One shaft passes through a toy's gearbox and drives a leg module on either side. Distances are from its middle.

The gearbox's output gear grips it in a hexagonal hole, 2.47 mm across flats, out to 3.5 mm each way. The hole then opens to 3.4 mm diameter at the gear's end faces, 8.95 mm out. The shaft must not creep sideways in this gear. It goes in from one side when the gearbox is already closed.

A child later slides a module on each end by hand. The module's pinion has a hexagonal hole, 2.58 mm across flats, from 29.5 to 36.5 mm, and ends at 38.8 mm. The modules are carried by the body, so the shaft only turns: 41 mN m at stall, about 130 r/min. It's seen and touched, in dry rooms. 200,000 a year.

Drawn hexagon wire, 2.5 mm across flats, fits both holes as it comes: 0.03 mm tight in the output gear and 0.08 mm loose in the pinions. No key or flat has to be cut. On the inscribed circle, 41 N mm gives 16 × 41 / (π × 2.5³) = 13 MPa, so soft steel is ample.

Soft steel also suits what follows. A header cuts the wire to 80 mm and cones both ends, so that a child finds the pinion's hole easily. The shaft then passes each pinion by 1.2 mm. Tumbling takes the burrs off, and nickel plating keeps rust away from fingers.

A press fit in plastic relaxes with time, so it isn't trusted to stop the creep. Once the shaft is through the gear, ears are staked up against both end faces. They measure 4.2 mm across, and the holes there are 3.4 mm.

The model, in CadQuery:

```python
"""Cross shaft."""

import math
import cadquery as cq

PLAY = 0.2  # running play of moulded pivots
SLIP = 0.1  # play of seats that do not run
LEAD_IN = 0.3
SHAFT_AF, SHAFT_L = 2.5, 80
EAR_R, EAR_T, EAR_L = 2.1, 0.6, 1  # ears staked up from the shaft
BOX_WALL, BOX_IN = 1.3, 7.65
BOX_OUT = BOX_IN + BOX_WALL
SHAFT_TIP = [(SHAFT_AF / 2 + LEAD_IN, SHAFT_L / 2 - 2 * PLAY), (SHAFT_AF / 2 - SLIP, SHAFT_L / 2)]  # (radius, z) of the chamfer


def turned(*points):
    """A solid of revolution about Z through (radius, z) points."""
    return cq.Workplane("XZ").polyline(points).close().revolve(360, (0, 0), (0, 1))


def shaft_blank():
    return (
        cq.Workplane("XY")
        .polygon(6, SHAFT_AF / math.cos(math.pi / 6))
        .extrude(SHAFT_L / 2, both=True)
        .intersect(turned((0, -SHAFT_L / 2), *((r, -z) for r, z in SHAFT_TIP[::-1]), *SHAFT_TIP, (0, SHAFT_L / 2)))
    )


def make_cross_shaft():
    """Ears on both sides of the output gear keep it from walking out."""
    ears = (
        cq.Workplane("XY")
        .pushPoints([(0, 0, s * (BOX_OUT + EAR_L / 2)) for s in (1, -1)])
        .box(EAR_T, 2 * EAR_R, EAR_L)
    )
    return shaft_blank().union(ears)


result = make_cross_shaft()
```
